The fixed half of a cryocooler's rotary valve feeds helium (21 bar) to the rotor's centre and has the port to the cylinder; it slides forwards to follow wear of the polymer rotor's 38 mm face, which turns dry at 72 rpm for 8,000 hours. Behind the rotor's face, the housing is 56 mm wide to 5 mm, 32 mm to 18 mm, ending at the cylinder's duct, and 25 mm to 31.5 mm, with the supply and an 18 mm spring; a 4 mm pin at 20 mm radius, 270°, ends at 2 mm and holds 2.4 N m. Angles count as the rotor turns, anticlockwise as one looks from the rotor at the stator's face: at zero, its 8 mm groove runs from the axis to an 11 mm radius at 270°, its 8 mm exhaust slot, 20° long, at 90°; supply must open from about 59 to 201°, exhaust (7 bar) from 233 to 27°; 400 a year.

The face must outlast 35 million dry turns, so it is 440C: turned, milled, hardened to 58 HRC, ground and lapped.

The port is 8 mm wide on the 11 mm radius, 50° long and centred at 40°. Supply is open for 2 × (25 + 46.7) = 143° and exhaust for 2 × (35 + 42.7) = 155°, never together.

Two 5.8 mm ducts, on a 10 mm radius, lead from the port to a gallery round a 13 mm neck. Their 53 mm² matches the 8 mm centre hole's 50 mm². One 8 mm duct there would leave 0.3 mm to the O-ring groove.

Supply gas on the 25 mm stem pushes the stator forwards with 1.4 × 491 = 687 N. Its O-rings of 2 mm cord have 1.7 mm of room, a 15% squeeze, so it can slide. The 48 mm plate reaches past the pin, whose blind hole carries 2.4 / 0.02 = 120 N.

CAD program (CadQuery, mm):

```python
"""Valve stator. Spring and supply press on its stem, the cylinder's gas on its head: 270 to 580 N are left on the face."""

from math import cos, radians, sin, tan
import cadquery as cq

SPIGOT_PLAY = 0.08
GLAND_W = 2.7
PLATE_D = 48
PLATE_T = 4.5
PLATE_ROOT = 0.8
STATOR_D, STATOR_HEAD, NECK_D, GALLERY, STEM_D, STATOR_L = 32, 11, 13, 7, 25, 24
SLIDING_GLAND, STATOR_LAND = 1.7, 1.3
STATOR_GLANDS = (STATOR_D, STATOR_LAND - STATOR_HEAD), (STEM_D, STATOR_LAND - STATOR_L)
VALVE_PORT = 8
VALVE_R = 11
ARC_DEPTH = 3.5
ARC_ROOT = 0.5
DUCT_D = 5.8
DUCT_R = 10
STATOR_ARC = 50
STATOR_AT = 40
LOCK_D = 4
LOCK_R = 20
LOCK_HOLE = 2.7
SPRING_SEAT_D = 18.5
SPRING_SEAT = 4


def polar(r, angle):
    return r * cos(radians(angle)), r * sin(radians(angle))


DUCTS = [polar(DUCT_R, STATOR_AT + s * STATOR_ARC / 2) for s in (-1, 1)]


def disc(d, z0, z1):
    return cq.Workplane("XY", origin=(0, 0, z0)).circle(d / 2).extrude(z1 - z0)


def groove(inside, outside, z0, width):
    return cq.Workplane("XY", origin=(0, 0, z0)).circle(outside / 2).circle(inside / 2).extrude(width)


def gland(d, z0, depth):
    return groove(d - 2 * depth, d, z0, GLAND_W)


def drilled(d, depth, origin, point=140):
    """A blind hole up from the origin, with the drill's point."""
    tip = depth + d / 2 / tan(radians(point / 2))
    return (
        cq.Workplane("XZ", origin=origin)
        .polyline([(0, 0), (d / 2, 0), (d / 2, depth), (0, tip)])
        .close()
        .revolve(360, (0, 0, 0), (0, 1, 0))
    )


def valve_arc(middle, span):
    start, end = middle - span / 2, middle + span / 2
    inner, outer = VALVE_R - VALVE_PORT / 2, VALVE_R + VALVE_PORT / 2
    return (
        cq.Workplane("XY")
        .moveTo(*polar(inner, start))
        .threePointArc(polar(inner, middle), polar(inner, end))
        .tangentArcPoint(polar(outer, end), relative=False)
        .threePointArc(polar(outer, middle), polar(outer, start))
        .tangentArcPoint(polar(inner, start), relative=False)
        .close()
    )


plate = disc(PLATE_D, -PLATE_T, 0).faces(">Z").edges().chamfer(0.5)
spigot = disc(STATOR_D - SPIGOT_PLAY, -STATOR_HEAD, -PLATE_T)
stem = disc(STEM_D - SPIGOT_PLAY, -STATOR_L, -STATOR_HEAD).faces("<Z").edges().chamfer(0.5)

root = cq.selectors.BoxSelector(
    (-STATOR_D / 2 - 1, -STATOR_D / 2 - 1, -PLATE_T - 0.5),
    (STATOR_D / 2 + 1, STATOR_D / 2 + 1, -PLATE_T + 0.5),
    boundingbox=True,
)
stator = plate.union(spigot).edges(root).fillet(PLATE_ROOT).union(stem)

stator = stator.cut(groove(NECK_D, STEM_D, -STATOR_HEAD - GALLERY, GALLERY))
for d, z in STATOR_GLANDS:
    stator = stator.cut(gland(d, z, SLIDING_GLAND))

stator = stator.cut(disc(VALVE_PORT, -STATOR_L, 0))
stator = stator.cut(disc(SPRING_SEAT_D, -STATOR_L, SPRING_SEAT - STATOR_L))

arc = valve_arc(STATOR_AT, STATOR_ARC).extrude(-ARC_DEPTH).faces("<Z").edges().fillet(ARC_ROOT)
ducts = cq.Workplane("XY").pushPoints(DUCTS).circle(DUCT_D / 2).extrude(-STATOR_HEAD)
lock = drilled(LOCK_D + 0.2, LOCK_HOLE, (0, -LOCK_R, -PLATE_T))

result = stator.cut(arc).cut(ducts).cut(lock)
```
